- A fixed block on a grinder's saddle that ends the table's stroke in both directions. Two adjustable dogs on the table run against it.
- Datum: an M8 thread in the saddle's flat iron top.
- Each dog strikes with the end of an M6 screw, along the stroke, 18 mm above the saddle and 3 mm from the datum toward the table.
- The table's skirt passes 16 mm from the datum.
- Blows: table and tool weigh 40 kg and arrive at about 0.1 m/s, so 0.5 × 40 × 0.1² = 0.2 J, many times an hour. An operator who keeps turning the knob adds 50 × 24 / 25.5 = 47 N.
- The block must not shift, or the set stroke is lost.
- Abrasive dust, and hands close by.
- One a machine, 300 machines a year.

Hard screw ends hit the same two spots all day, so the stop is solid C45, milled from flat bar and plated against rust.

It is 30 mm long in the direction of the blows. A blow 18 mm up tries to tip it about an edge 15 mm from its screw, which pulls the screw with 18 / 15 = 1.2 times the blow. An M8 drawn tight holds that easily.

Across the stroke it is 18 mm wide. This puts the striking line, 3 mm off centre, well inside the end faces, and leaves 7 mm to the passing skirt. With so short an arm the blows hardly twist the block.

It stands 46 mm high. The screw head sinks into a 14 mm counterbore, 9 mm deep, so nothing stands proud, and the top edges have a 1 mm chamfer for the hands.

The part in build123d (millimetres):

```python
"""Centre stop."""

from build123d import *

Z = Vector(0, 0, 1)
CUT = Mode.SUBTRACT
CLEARANCE = {2.5: 2.9, 3: 3.4, 4: 4.5, 5: 5.5, 6: 6.6, 8: 9, 10: 11, 12: 13}
COUNTERBORE = {4: 8, 5: 9.5, 6: 11, 8: 14}
STOP_SIZE = (18, 30, 46)
STOP_SINK = 9


def mid(span):
    return (span[0] + span[1]) / 2


def length(span):
    return span[1] - span[0]


def about(size, centre=0):
    return centre - size / 2, centre + size / 2


def aim(at, way, across=None):
    """A place whose z points along way, and whose x along across."""
    return Plane(Vector(at), x_dir=across, z_dir=way).location


def block(x, y, z, mode=Mode.ADD):
    with Locations((mid(x), mid(y), mid(z))):
        Box(length(x), length(y), length(z), mode=mode)


def boss(d, places, way, height, mode=Mode.ADD):
    with Locations(*[aim(at, way) for at in places]):
        Cylinder(d / 2, height, align=(Align.CENTER, Align.CENTER, Align.MIN), mode=mode)


def drill(d, places, way, depth):
    boss(d, places, way, depth, CUT)


def counterbore(d, places, way, sink, through):
    drill(CLEARANCE[d], places, way, through)
    drill(COUNTERBORE[d], places, way, sink)


with BuildPart() as stop:
    block(about(STOP_SIZE[0]), about(STOP_SIZE[1]), (0, STOP_SIZE[2]))
    chamfer(stop.edges().group_by(Axis.Z)[-1], 1)
    counterbore(8, [(0, 0, STOP_SIZE[2])], -Z, STOP_SINK, STOP_SIZE[2])

result = stop.part
```
